One cover closes each side of a toy's gearbox and carries three legs; 200,000 a year.

Datum: wheel axle (rearward, up) and gearbox mid-plane (outward), mm, for the left side. The right cover is the same part turned half round, so there rearward becomes forward.
- Case rim at 20; 2.3 mm screws at (±34.5, 18.8), (-16, -0.5).
- 2 mm pins end at 20.3 at (9.79, 4.56), (-2.47, 10.26), (20.84, 4.56), and at 17 at (±7.55, 20). Parts on them end at 15.6, 16.8, 18.7 and 14.4.
- Axle bush 4 x 2, from 18.5. Wheel 24 across, its face at 22.
- Crank hubs 8.3, at (0, 20), (±15.1, 20).
- Motor end 14.8, boss 6.1, at (-30.85, 5.44); its finished lead leaves 6.6 higher.
- Upright hip trunnions 3.4, at 29.5 out, 0 and ±17.42 along, 4.5 to 6.6 above and below 20. Outer rails hold them, screwed at (±10.2, 13 and 27), 26 out.
- Body bosses at (±34, 0), 26.8 out.

Snatched legs press trunnions 47 N inward or 76 N lengthwise.

Everything here is made to draw along the shafts, so the ABS moulding needs no slides. The plate is 1.5 mm thick and ends 0.5 mm short of the wheel.

Inside, blind bosses keep the gear pins in and limit the gears' end play. Others hold the bush and the motor's rear boss. The crank hubs run in 8.55 mm holes.

Outside, two shelves reach to the trunnion axis and end in half-round seats, which are open outward. Webs tie the shelves together against the 47 N. The feet stand on the body's bosses with gussets above, and their screw holes are forks, also open outward.

The motor's lead enters a notch from the edge, so it can be soldered beforehand. A rib beside the notch carries the load round it.

The model, in build123d:

```python
"""Gearbox cover: x rearward, y up from the floor (the wheel axle is at y = 12), z outward from the gearbox's mid-plane."""

import math
from build123d import *

ON = True
WALL = 1.4
DRAFT = 1.0
FINE_DRAFT = 0.6  # ribs, bosses and deep pockets
ROOT = 0.4
PILOT = 1.8
SCREW_HOLE = 2.5
BOSS = 4.4
PIN_D = 2
SHORT_PIN, LONG_PIN = 12, 22
SPLIT_Z = 32
MODULE = 0.5
MESH_PLAY = 0.05
PINION, FIRST, FIRST_PINION, SECOND, SECOND_PINION = (8, 0.4), (32, -0.4), (10, 0.35), (34, -0.35), (10, 0.35)  # teeth, profile shift
WHEEL_GEAR, WHEEL_PINION, CLUTCH, CLUTCH_OUT, CRANK, IDLER = (33, -0.35), (14, 0.25), (28, -0.25), (20, 0.3), (20, -0.3), (10, 0.3)
WHEEL_D = 24


def polar(origin, distance, angle):
    return origin[0] + distance * math.cos(math.radians(angle)), origin[1] + distance * math.sin(math.radians(angle))


def centres(a, b):
    return MODULE * (a[0] + b[0]) / 2 + MESH_PLAY


AXLE_AT = (0, WHEEL_D / 2)
SECOND_AT = polar(AXLE_AT, centres(SECOND_PINION, WHEEL_GEAR), 25)
FIRST_AT = polar(SECOND_AT, centres(FIRST_PINION, SECOND), 0)
MOTOR_AT = polar(FIRST_AT, centres(PINION, FIRST), 5)
CRANK_RISE, CLUTCH_REACH = SPLIT_Z - AXLE_AT[1], centres(WHEEL_PINION, CLUTCH)
CLUTCH_AT = polar(AXLE_AT, CLUTCH_REACH, 90 + math.degrees(math.acos((CLUTCH_REACH**2 + CRANK_RISE**2 - centres(CLUTCH_OUT, CRANK) ** 2) / (2 * CLUTCH_REACH * CRANK_RISE))))
IDLERS_AT = [(k * centres(CRANK, IDLER), SPLIT_Z) for k in (-1, 1)]
CRANKS_AT = [(2 * k * centres(CRANK, IDLER), SPLIT_Z) for k in (-1, 0, 1)]
SECOND_X = (2.7, 6.7, 13.1, 15.6)
FIRST_X = (12.5, 16.2, 18.7)
IDLER_X = (9.7, 14.4)
END_PLAY = 0.2
MOTOR_X = 10.2
MOTOR_L = 25
MOTOR_BOSS = 6.1
MOTOR_TAGS = 6.6
CASE_X = 20
COVER_X = 21.5
COVER = [(0, 1.8, ON), (4.5, 2.85, ON), (8.1, 5.8), (40, 5.8), (40, 31.5), (37, 34.5), (28, 34.5), (22.5, 40.3)]
COVER_SCREWS = [(-34.5, 30.8), (34.5, 30.8), (-16, 11.5)]
COVER_RIB = ((-30.8, 15), (-24.6, 33.5))  # carries the load round the notch for the motor's lead
LUG_AT, LUG_Z, LUG_T = (26.8, 34), 12, WALL
CRANK_HUB = 8.3
PIN_FOOT, FIRST_PIN_FOOT, IDLER_PIN_FOOT = -1.7, 8.3, 5
BUSH_D, BUSH_L, BUSH_SEAT, BUSHES_X, AXLE_HOLE = 4, 2, 3.95, (1, 18.5), 2.5
CLUTCH_SPRING = dict(wire=0.4, outer=4.6, active_coils=4, free_length=7, fitted_length=5)  # free, it leaves its washer 1.5 down the pin
CLUTCH_SPRING_X, THRUST_WASHER_T = 11.5, 0.3
HIP_X, SPLAY, SWEEP_ARM, LIFT_ARM, THROW = 29.5, 17, 8, 21.5, 1.45
LIFT_PIN = LIFT_ARM - SWEEP_ARM
LIFT = math.degrees(math.asin(THROW / LIFT_ARM))
HIP_PITCH = CRANKS_AT[2][0] + (LIFT_ARM * math.cos(math.radians(LIFT)) - LIFT_PIN) * math.sin(math.radians(SPLAY))
TRUNNION, SHELF = 3.4, (4.5, 6.7)
RAIL_L = 42
RAIL_SCREW, RAIL_TOWER, RAIL_FOOT_X = (10.2, 7), 3.6, 26


def lean(height, angle=DRAFT):
    return abs(height) * math.tan(math.radians(angle))


def both(half):
    """A whole outline from its half."""
    return half + [(-x, *rest) for x, *rest in reversed(half) if x]


def rect(x0, x1, y0, y1):
    return [(x0, y0), (x1, y0), (x1, y1), (x0, y1)]


def strip(a, b, width):
    """The outline of a rib from a to b."""
    heading = math.degrees(math.atan2(b[1] - a[1], b[0] - a[0]))
    return [polar(end, width / 2, heading + side) for end, side in ((a, -90), (b, -90), (b, 90), (a, 90))]


def inset(outline, distance):
    """The outline offset inward, with mitred corners."""
    sides = [Vector(b[0] - a[0], b[1] - a[1]) for a, b in zip(outline, outline[1:] + outline[:1])]
    hand = math.copysign(1, sum(p[0] * side.Y - p[1] * side.X for p, side in zip(outline, sides)))
    normals = [Vector(-side.Y, side.X).normalized() * hand for side in sides]
    moves = [(a + b) * distance / (1 + a.dot(b)) for a, b in zip(normals[-1:] + normals, normals)]
    return [(x + move.X, y + move.Y, *mark) for (x, y, *mark), move in zip(outline, moves)]


def facets(rings, curved=()):
    """A ruled loft through rings of points in space, with true planes where it can; curved: the places in a ring that lie on curves."""
    count = len(rings[0])
    corners = [k for k in range(count) if k not in curved]
    runs = [[k % count for k in range(a, b + 1)] for a, b in zip(corners, corners[1:] + [corners[0] + count])]
    rings = [[Vector(p) for p in ring] for ring in rings]
    rims = [[Edge.make_spline([ring[k] for k in run], parameters=list(range(len(run)))) if len(run) > 2 else Edge.make_line(ring[run[0]], ring[run[1]]) for run in runs] for ring in rings]
    faces = [Face(Wire(rims[0])), Face(Wire(rims[-1]))]
    for lower, upper in zip(rims, rims[1:]):
        for run, low, up in zip(runs, lower, upper):
            a, b, c, d = low @ 0, low @ 1, up @ 1, up @ 0
            flat = len(run) == 2 and abs((c - a).cross(d - b).normalized().dot(b - a)) < 1e-7
            faces.append(Face(Wire.make_polygon([a, b, c, d])) if flat else Face.make_surface_from_curves(low, up))
    return Solid(Shell(faces))


def tiers(levels, plane=Plane.XY):
    """A loft through (height, outline) levels."""
    return facets([[plane.from_local_coords((x, y, z)) for x, y, *_ in outline] for z, outline in levels], [k for k, p in enumerate(levels[0][1]) if len(p) > 2])


def pad(outline, z0, z1, draft=DRAFT, plane=Plane.XY):
    """The outline at z0, extruded to z1 with draft."""
    return tiers([(z0, outline), (z1, inset(outline, lean(z1 - z0, draft)))], plane)


def sharp_edges(solid, way=1, least=25):
    """The edges at which its faces meet in an inside (1) or outside (-1) corner that turns by least degrees or more."""
    sides, found = {}, ShapeList()
    for face in solid.faces():
        for edge in face.edges():
            sides.setdefault(edge, []).append(face)
    for edge, faces in sides.items():
        at = edge @ 0.5
        m, n = faces[0].normal_at(at), faces[-1].normal_at(at)
        if m.get_angle(n) > least and faces[0].distance_to(at + (n - m * m.dot(n)).normalized() * 0.03 * way) < 0.01:
            found.append(edge)
    return found


def rooted(solid, level, radius=ROOT, plane=Plane.XY):
    """A rib or boss that rises from a flat wall at that level, with a fillet round its root."""
    box = plane.to_local_coords(solid).bounding_box()
    sunk = -2 if box.center().Z > level else 2
    wall = pad(rect(box.min.X - 3, box.max.X + 3, box.min.Y - 3, box.max.Y + 3), level, level + sunk, 0, plane)
    joined = solid.fuse(wall)
    return joined.fillet(radius, [edge for edge in sharp_edges(joined) if abs(plane.to_local_coords(edge @ 0.5).Z - level) < 1e-4]).cut(wall).solid()


def post(at, d, z0, z1, draft=FINE_DRAFT, plane=Plane.XY):
    """A boss or core pin from z0 to its free end at z1, where it is d across."""
    base = Plane(plane.from_local_coords((at[0], at[1], z0)), plane.x_dir, plane.z_dir * math.copysign(1, z1 - z0))
    return Solid.make_cone(d / 2 + lean(z1 - z0, draft), d / 2, abs(z1 - z0), base) if draft else Solid.make_cylinder(d / 2, abs(z1 - z0), base)


def bore(at, d, z0, z1, plane=Plane.XY):
    return post(at, d, z0, z1, 0, plane)


def pilot(at, mouth, end, plane=Plane.XY):
    """The tapered hole in which a screw cuts its thread."""
    return post(at, PILOT - lean(end - mouth, FINE_DRAFT), mouth, end, plane=plane)


def lead_in(at, d, mouth, way, size=0.3, plane=Plane.XY):
    """The chamfer at the mouth of a hole that runs up (1) or down (-1) from there."""
    return post(at, d, mouth, mouth + way * size, 45, plane)


def pair(solid, about=Plane.YZ):
    return [solid, solid.mirror(about)]


def cut(*tools):
    add(list(tools), mode=Mode.SUBTRACT)


def bush_seat(mouth, floor):
    return bore(AXLE_AT, BUSH_SEAT, mouth, floor).fuse(post(AXLE_AT, BUSH_SEAT, mouth, mouth + math.copysign(0.3, floor - mouth), 30))


def rail_screws():
    return [(sy * RAIL_SCREW[0], SPLIT_Z + sz * RAIL_SCREW[1]) for sz in (1, -1) for sy in (1, -1)]


def trunnion_seats(y0, y1):
    return [Solid.make_cylinder(TRUNNION / 2 + 0.08, y1 - y0, Plane((k * HIP_PITCH, y0, HIP_X), z_dir=(0, 1, 0))) for k in (-1, 0, 1)]


def cover_seats():
    """Axis, thrust face, floor and bore of the blind seat that keeps each gear pin in; the short pins stand by themselves, and have more play."""
    washer_face = CLUTCH_SPRING_X + CLUTCH_SPRING["fitted_length"] + THRUST_WASHER_T
    long_pins = [(at, face, PIN_FOOT + LONG_PIN + END_PLAY, PIN_D + 0.15) for at, face in ((SECOND_AT, SECOND_X[-1] + END_PLAY), (CLUTCH_AT, washer_face))]
    short_pins = [(FIRST_AT, FIRST_X[-1], FIRST_PIN_FOOT), *[(at, IDLER_X[1], IDLER_PIN_FOOT) for at in IDLERS_AT]]
    return long_pins + [(at, gear + END_PLAY, foot + SHORT_PIN + END_PLAY, PIN_D + 0.3) for at, gear, foot in short_pins]


far_motor, motor_end = (-MOTOR_AT[0], MOTOR_AT[1]), MOTOR_L - MOTOR_X + 0.15
with BuildPart() as cover:
    add(pad(both(COVER), CASE_X, COVER_X))
    for at, face, floor, d in cover_seats():
        add(rooted(post(at, 4.3, CASE_X, face), CASE_X))
        cut(post(at, d, face, floor), lead_in(at, d, face, 1))
    add(rooted(post(AXLE_AT, BUSH_D + 2.4, CASE_X, BUSHES_X[1]), CASE_X))
    add(rooted(post(far_motor, MOTOR_BOSS + 2.5, CASE_X, motor_end), CASE_X))  # holds the other side's motor by its rear bearing
    cut(post(far_motor, MOTOR_BOSS + 0.1, motor_end, CASE_X), lead_in(far_motor, MOTOR_BOSS + 0.1, motor_end, 1, 0.4))
    tag = (far_motor[0], far_motor[1] + MOTOR_TAGS)  # an open notch takes the motor's finished lead from the side
    cut(bore(tag, 3, CASE_X, COVER_X), pad(rect(-COVER[3][0] - 1, tag[0], tag[1] - 1.5, tag[1] + 1.5), CASE_X, COVER_X, 0))
    add(rooted(pad(strip(*COVER_RIB, 1.3), COVER_X - 0.5, COVER_X + 2.4, FINE_DRAFT), COVER_X))
    for way in (1, -1):  # shelves with the inner halves of the hips' seats
        add(rooted(pad(rect(-RAIL_L / 2, RAIL_L / 2, *sorted(SPLIT_Z + way * h for h in (SHELF[0] - 0.08, SHELF[1] + 0.08))), COVER_X - 0.5, HIP_X, FINE_DRAFT), COVER_X))
    for y in (IDLERS_AT[1][0], RAIL_L / 2 - 0.75):  # webs tie the shelves together
        add(pair(rooted(pad(rect(y - 0.6, y + 0.6, SPLIT_Z - SHELF[0] - 0.5, SPLIT_Z + SHELF[0] + 0.5), COVER_X - 0.5, RAIL_FOOT_X - 0.8, FINE_DRAFT), COVER_X)))
    add([post(at, BOSS, CASE_X, RAIL_FOOT_X) for at in rail_screws()])
    notch = rect(RAIL_SCREW[0] - RAIL_TOWER - 0.2, RAIL_SCREW[0] + RAIL_TOWER + 0.2, SPLIT_Z - 8, SPLIT_Z + 8)
    cut(*pair(pad(notch, HIP_X + 1, RAIL_FOOT_X)), *[pilot(at, RAIL_FOOT_X, CASE_X) for at in rail_screws()])
    for y in (LUG_AT[1], -LUG_AT[1]):  # forked feet
        add(rooted(pad(rect(y - 4, y + 4, LUG_Z - 0.06, LUG_Z + LUG_T + 0.06), COVER_X - 0.5, LUG_AT[0] + 2.5, FINE_DRAFT), COVER_X))
        for side in (y - 3.2, y + 3.2):  # gussets
            add(rooted(tiers([(COVER_X - 0.5, rect(side - 0.65, side + 0.65, LUG_Z + 0.1, LUG_Z + 7.5)), (LUG_AT[0] + 2, rect(side - 0.55, side + 0.55, LUG_Z + 0.2, LUG_Z + 2))]), COVER_X))
        slot = Plane((y, 0, 0), (1, 0, 0), (0, 1, 0))
        cut(bore((0, -LUG_AT[0]), SCREW_HOLE, LUG_Z - 1, LUG_Z + 3, slot), pad(rect(y - SCREW_HOLE / 2, y + SCREW_HOLE / 2, LUG_Z - 1, LUG_Z + 3), LUG_AT[0], LUG_AT[0] + 3, 0))
    cut(*trunnion_seats(SPLIT_Z - 8, SPLIT_Z + 8), bush_seat(BUSHES_X[1], BUSHES_X[1] + BUSH_L), bore(AXLE_AT, AXLE_HOLE, CASE_X, COVER_X))
    cut(*[bore(at, CRANK_HUB + 0.25, CASE_X, COVER_X + ROOT) for at in CRANKS_AT], *[bore(at, SCREW_HOLE, CASE_X, COVER_X) for at in COVER_SCREWS])
    cut(*[lead_in(at, CRANK_HUB + 0.25, CASE_X, 1) for at in CRANKS_AT])

result = cover.part
```
